An operator's screen hangs outside a robot cell. Design the front shell that frames the touch panel and carries the buttons.

Zero is the middle of the shell's front face; x is to the right, y up. The panel's picture is 546 x 340 mm, centred at y = 58. The panel lies against the inside of the face; its body is 566 x 360 mm and reaches 54 mm back. It hangs from the bracket behind, not from the shell. A rear cover 611 mm wide and 545 mm high fits inside the shell, with M4 threads in its sides at y = ±200, 44 mm behind the face. A 615 mm wide display bar is screwed on below, with M4 threads at x = ±200, 18 mm back, and a 22 mm cable spigot at x = −232, 21 mm back.

Three 22 mm panel buttons sit at y = −215, at x = −190, −135 and 12; the last is an emergency stop that gets slapped. A loudspeaker sits to their right. 150 shells a year.

One bent tray does the whole job. I laser-cut it from 2 mm DC01, fold four flanges back and powder coat it. At 616 x 550 x 58 mm outside, it leaves 616 − 2 x 2 = 612 mm between the side flanges, so the 611 mm rear cover has 0.5 mm a side. The powder coat on both parts takes up to 0.2 mm of that, and the rest is for bending error. At the display bar's own 615 mm the flanges would leave 611 mm, the cover's full width, with no room for either. So the shell stands 0.5 mm past the bar at each end. The depth is the panel's 54 mm plus a sheet in front and one behind.

The window is exactly the picture's size, so the face overlaps the panel's body by 10 mm all round. The button holes are 22.4 mm. The stop button sits on a closed strip of face between the window and the lower flange, which stiffens it against slaps.

For the loudspeaker I cut nine upright slots, 5 mm wide, in three groups. The flanges get 4.5 mm holes for the cover's and the bar's screws, and a 23 mm hole takes the cable spigot.

CAD program (CadQuery, mm):

```python
"""Screen housing."""

import cadquery as cq

CLEAR = {3: 3.4, 4: 4.5, 5: 5.5, 6: 6.6, 8: 9, 10: 11, 12: 13.5, 16: 17.5}  # ISO 273 medium
SHEET_T = 2
SCREEN = (616, 550, 58)  # leaves the rear cover 0.5 a side between the flanges
DISPLAY, DISPLAY_RISE, BUTTON_DROP = (546, 340), 58, -215
BUTTONS = {"Start button": -190, "Reset button": -135, "Stop button": 12}


def folded(width, length, depth, t):
    """Sheet under z = 0 with two flanges folded down along Y, bent to an inside radius of t."""
    outside = (
        cq.Workplane("XY")
        .rect(width, length)
        .extrude(-depth)
        .edges(">Z and |Y")
        .fillet(2 * t)
    )
    inside = (
        cq.Workplane("XY", origin=(0, 0, -t))
        .rect(width - 2 * t, length)
        .extrude(t - depth)
        .edges(">Z and |Y")
        .fillet(t)
    )
    return outside.cut(inside)


def pan(w, h, depth, t):
    """A sheet under z = 0 with four flanges folded down, to outside sizes."""
    sides = folded(w, h - 4 * t, depth, t)
    ends = folded(h, w - 4 * t, depth, t).rotate((0, 0, 0), (0, 0, 1), 90)
    return sides.union(ends)


SCREEN_SIDE_SCREWS, BAR_SCREWS = (-200, 200), (-200, 200)
SCREEN_SCREW_Z = 14 - SCREEN[2]
SCREEN_DUCT = (-232, -21, 22)


def make_screen_housing():
    w, h, d = SCREEN
    front = cq.Workplane("XY")
    side = cq.Workplane("YZ", origin=(w / 2, 0, SCREEN_SCREW_Z))
    under = cq.Workplane("XZ", origin=(0, -h / 2, 0))

    display = (
        cq.Workplane("XY")
        .center(0, DISPLAY_RISE)
        .rect(*DISPLAY)
        .extrude(-SHEET_T)
        .edges("|Z")
        .fillet(3)
    )
    loudspeaker = [(105 + 40 * k + u, BUTTON_DROP) for k in range(3) for u in (0, 10, 20)]

    return (
        pan(w, h, d, SHEET_T)
        .cut(display)
        .copyWorkplane(front)
        .pushPoints([(x, BUTTON_DROP) for x in BUTTONS.values()])
        .hole(22.4, SHEET_T)  # IEC 60947-5-1
        .copyWorkplane(front)
        .pushPoints(loudspeaker)
        .slot2D(44 + 5, 5, 90)
        .cutBlind(-SHEET_T)
        .copyWorkplane(side)
        .pushPoints([(y, 0) for y in SCREEN_SIDE_SCREWS])
        .hole(CLEAR[4], w)
        .copyWorkplane(under)
        .pushPoints([(x, -18) for x in BAR_SCREWS])
        .hole(CLEAR[4], SHEET_T)
        .copyWorkplane(under)
        .pushPoints([SCREEN_DUCT[:2]])
        .hole(SCREEN_DUCT[2] + 1, SHEET_T)
    )


result = make_screen_housing()
```
